The shank of an exoskeleton is a 14 mm thick aluminium slide, clamped by one M8 screw through a slot 8.2 mm wide, whose flanks have 12 mm round scallops every 10 mm. We need a small piece under the screw's head that drops into a scallop, so that the length can't creep under 900 N even if the clamp is slack, and that comes out again after four turns of the screw (1.25 mm pitch). The screw is 25 mm long under its head and finds its thread in a 9 mm plate below the slide; 100 a year.

Four turns lift the screw 5 mm, so the piece may reach less than that into the slot. I make it 4 mm high. After those four turns it is 1 mm clear, and the screw still has 6 mm of thread, so nothing falls off during setting.

A plain round collar fits a scallop in any position as the screw turns. At 11.8 mm across it drops into the 12 mm scallop without searching, yet can't pass the 8.2 mm slot. It bears on the shoulders on both sides, about 3.6 mm wide and 3.5 mm high in all, so 900 N press with some 70 MPa, which the aluminium bears.

The bore is 8.08 mm and is bonded to the screw, so the two lift together. That leaves a wall of under 2 mm, for which I choose C45, turned from bar. A 0.5 mm chamfer on the lower rim leads it in, and one in the bore's upper end clears the root of the screw's head. It is tumbled and blackened.

The model, in build123d:

```python
"""Index collar."""

import math
from build123d import *

LEAD = 0.5
SLIDE_PLAY = 0.2
GLUE_PLAY = 0.08
INDEX_COLLAR = (12, 4)


def rounded(corners):
    """A face through corners (x, y), or (x, y, radius) where it is rounded."""
    with BuildSketch() as face:
        points = [c[:2] for c in corners]
        clockwise = sum(a[0] * b[1] - a[1] * b[0] for a, b in zip(points, points[1:] + points[:1])) < 0
        Polygon(*(points[::-1] if clockwise else points), align=None)
        for x, y, radius in (c for c in corners if len(c) == 3):
            fillet(face.vertices().sort_by_distance((x, y, 0))[0], radius)
    return face.sketch


def chamfered(profile):
    """The corners (diameter, z) of a turned profile, those given as (diameter, z, chamfer) cut off."""
    out = []
    for before, (d, z, *cut), after in zip(profile[-1:] + profile, profile, profile[1:] + profile[:1]):
        for other in (before, after) if cut else ():
            share = cut[0] / math.hypot((other[0] - d) / 2, other[1] - z)
            out.append((d + (other[0] - d) * share, z + (other[1] - z) * share))
        out += [] if cut else [(d, z)]
    return out


def half_section(profile):
    return Plane.XZ * rounded([(d / 2, z) for d, z in chamfered(profile)])


INDEX_COLLAR_PROFILE = [(8 + GLUE_PLAY, -INDEX_COLLAR[1]), (INDEX_COLLAR[0] - SLIDE_PLAY, -INDEX_COLLAR[1], LEAD), (INDEX_COLLAR[0] - SLIDE_PLAY, 0), (8 + GLUE_PLAY, 0, LEAD)]
profile = INDEX_COLLAR_PROFILE

with BuildPart() as part:
    revolve(half_section(profile), Axis.Z)

result = part.part
```
